The robot's round base is skinned by two half shells of 2 mm steel sheet, outside radius 400 mm, standing from z = 80 to 272. Where they meet, at angle 0°, a gap of about 2 mm remains. I need the piece that bridges this gap from inside and pulls both shells into one line.

It stays on the shell at the negative side when the shells come off. The other shell has a Ø9 hole at +4°, z = 256, for an M8 screw put in from outside; nobody can reach behind it. A cable tunnel passes one of the seams up to z = 138, and the shell's cut-out for it ends at z = 140, so keep above that, and stay below the shells' top edge. Inside, the space is free to radius 370.

The load is only the spring of the sheet. The hall is clean and gets wiped down. There are two seams on each robot, so 300 a year.

The screw has to find a thread that nobody can hold from behind, and 2 mm sheet gives none. I make the strap of S235, 8 mm thick, so an M8 thread gets one diameter of length.

It is laser-cut, rolled to an outer radius of 398 to lie against the shells, and tapped. It spans 7° to each side of the seam, about 49 mm. One half is welded to its shell; the other carries the thread at +4°, which leaves about 21 mm to the strap's end.

Its height runs from z = 150 to 270. That clears the tunnel by 12 and its cut-out by 10, and keeps the strap 2 below the shells' edge, while 120 mm of bearing length keeps both sheets in line. It is painted together with the shell.

The part in FreeCAD (millimetres):

```python
"""Seam strap."""

import math
import FreeCAD as App
import Part
from FreeCAD import Vector

Z = Vector(0, 0, 1)


def polar(r, angle, z=0):
    return Vector(r * math.cos(math.radians(angle)), r * math.sin(math.radians(angle)), z)


DRUM_R = 400
SHROUD_T = 2
SEAM_SCREW_ANGLE, SEAM_SCREW_Z = 4, 256
SEAM_STRAP_Z, SEAM_STRAP_ANGLE, SEAM_STRAP_T = (150, 270), 7, 8

outer = DRUM_R - SHROUD_T
inner = outer - SEAM_STRAP_T
bottom, top = SEAM_STRAP_Z

profile = Part.Face(Part.makePolygon([
    polar(inner, -SEAM_STRAP_ANGLE, bottom),
    polar(outer, -SEAM_STRAP_ANGLE, bottom),
    polar(outer, -SEAM_STRAP_ANGLE, top),
    polar(inner, -SEAM_STRAP_ANGLE, top),
    polar(inner, -SEAM_STRAP_ANGLE, bottom),
]))
strap = profile.revolve(Vector(0, 0, 0), Z, 2 * SEAM_STRAP_ANGLE)

# M8 seam screw, radially through the strap
seam_hole = Part.makeCylinder(
    8 / 2,
    SEAM_STRAP_T + 2,
    polar(inner - 1, SEAM_SCREW_ANGLE, SEAM_SCREW_Z),
    polar(1, SEAM_SCREW_ANGLE),
)

result = strap.cut(seam_hole)
Part.show(result)
```
